- Job: hold a mower's wheel gearmotor in the side of a plastic housing, support its shaft and keep water out.
- Datum: the gearbox's mounting face, which is flush with the housing's face; distances run outward.
- Gearbox: 42 mm across, pilot 25 mm across and 2 mm high, four M4 threads on a 35 mm circle.
- Shaft: 12 mm, turning at 26 rpm. The wheel's hub starts at 26 mm.
- Housing: round opening of 43.4 mm; four screw bosses on a 65 mm circle, turned 45° from the gearbox's threads.
- To be seated: ball bearing 12 × 21 × 5, shaft seal 12 × 22 × 5, O-ring 45 × 2.
- Loads: 6 N m peak torque; up to 87 N on the wheel, 40 mm out.
- Wet grass and mud outside.
- 40,000 a year.

Torque sets the screw load: 6 N m on four screws at 32.5 mm radius is 46 N each, and 86 N each at the gearbox. Glass-filled PA6 carries that in a 58 mm square plate, 4 mm thick. Moulding gives every seat in one shot.

The bore is stepped from the gearbox outward: pilot recess, bearing, a narrow lip, then the seal. The lip separates bearing and seal. Eight crush ribs grip the bearing in spite of moulding tolerance. The seal's seat is 21.9 mm for a light press, with a flared mouth.

The collar is 14 mm high, which leaves 12 mm to the wheel's hub, and four ribs brace it against the wheel's load. A groove 1.5 mm deep squeezes the 2 mm O-ring by a quarter. The gearbox screws lie inside that ring, so they need sealing washers.

The model, in build123d:

```python
"""Motor flange."""

import math
from build123d import *

def ring(radius, count, start=0, centre=(0, 0)):
    turns = [math.radians(start + 360 * k / count) for k in range(count)]
    return [(centre[0] + radius * math.cos(t), centre[1] + radius * math.sin(t)) for t in turns]


CLEAR_L = 4.5
DRAFT = 0.8  # degrees, of the ribs and crush ribs
GEAR_PILOT = 25
GEAR_SCREWS, FLANGE_SCREWS, FLANGE_THICK = ring(17.5, 4), ring(32.5, 4, 45), 4


def tan(degrees):
    return math.tan(math.radians(degrees))


def edges_of(line):
    """The edges of the closed line, with its corners rounded."""
    points = [Vector(p[:3]) for p in line]
    corners = []
    for before, at, after, row in zip(points[-1:] + points, points, points[1:] + points[:1], line):
        corners.append((at + (before - at).normalized() * row[3], at, at + (after - at).normalized() * row[3]))
    edges = []
    for (start, at, end), following in zip(corners, corners[1:] + corners[:1]):
        if start != end:
            edges.append(Edge.make_bezier(start, at, end))
        edges.append(Edge.make_line(end, following[0]))
    return edges


def wire(line):
    return Wire(edges_of(line))


def skin(*lines):
    """The solid that is ruled from line to line."""
    faces = [Face(wire(lines[0])), Face(wire(lines[-1]))]
    for low, high in zip(lines, lines[1:]):
        for a, b in zip(edges_of(low), edges_of(high)):
            corners = [a @ 0, a @ 1, b @ 1, b @ 0]
            twist = (corners[1] - corners[0]).cross(corners[3] - corners[0]).normalized().dot(corners[2] - corners[0])
            flat = a.geom_type == GeomType.LINE and abs(twist) < 1e-8
            faces.append(Face(Wire.make_polygon(corners)) if flat else Face.make_surface_from_curves(a, b))
    return Solid(Shell(faces))


def outline(points, plane=Plane.XZ):
    """A sketch of corners (u, v) or (u, v, c) on the plane."""
    return Face(wire([(*plane.from_local_coords(p[:2]), p[2] if len(p) > 2 else 0) for p in points]))


def peg(spot, start, end, d, draft=0, plane=Plane.XY):
    """A round from height start, where it is d across, to end; it grows on its way by the draft."""
    foot = Plane(plane.from_local_coords((spot[0], spot[1], start)), plane.x_dir, plane.z_dir * math.copysign(1, end - start))
    length = abs(end - start)
    return Solid.make_cone(d / 2, d / 2 + length * tan(draft), length, foot) if draft else Solid.make_cylinder(d / 2, length, foot)


def pegs(spots, start, end, d, draft=0, plane=Plane.XY):
    return [peg(spot, start, end, d, draft, plane) for spot in spots]


def crush_ribs(spot, d, mouth, end):
    """Eight ribs in a bearing's seat, which the bearing flattens on its way in."""
    return pegs(ring(d / 2 + 0.4, 8, 22.5, spot), mouth, end, 1, DRAFT)


def rib(a, b, root, tip, thick, draft=DRAFT):
    """A rib in plan from a to b, from the height of its root to that of its tip, where it has that thickness."""
    along = (Vector(b[:2]) - Vector(a[:2])).normalized()
    across = Vector(-along.Y, along.X)

    def at(z):
        grow = abs(z - tip) * tan(draft)
        ends = (Vector(a[0], a[1], z) - along * grow, Vector(b[0], b[1], z) + along * grow)
        return [(*(ends[k] + across * side * (thick / 2 + grow)), 0) for k, side in ((0, -1), (1, -1), (1, 1), (0, 1))]
    return skin(at(root), at(tip))


ORIGIN = (0, 0)

high = 14
with BuildPart() as flange:
    with BuildSketch():
        RectangleRounded(58, 58, 6)
    extrude(amount=FLANGE_THICK, taper=1)
    add([peg(ORIGIN, high, FLANGE_THICK - 1, 26.4, 1)] + [rib(a, b, FLANGE_THICK - 1, high - 4, 2.4) for a, b in zip(ring(13, 4, 45), ring(26, 4, 45))])
    revolve(outline([(0, 0), (GEAR_PILOT / 2 + 0.1, 0), (GEAR_PILOT / 2 + 0.1, 2), (10.9, 2), (10.6, 2.5), (10.55, 7), (9.3, 7), (9.3, 9), (10.95, 9), (10.95, high - 0.5), (11.3, high), (0, high)]), Axis.Z, mode=Mode.SUBTRACT)  # pilot, 6801 and lip seal
    add(crush_ribs(ORIGIN, 21, 2.7, 7.5))
    revolve(outline([(22.3, 0), (25.1, 0), (25.1, 1.5), (22.3, 1.5)]), Axis.Z, mode=Mode.SUBTRACT)  # O-ring 45 x 2
    add(pegs(GEAR_SCREWS + FLANGE_SCREWS, 0, FLANGE_THICK, CLEAR_L), mode=Mode.SUBTRACT)

result = flange.part
```
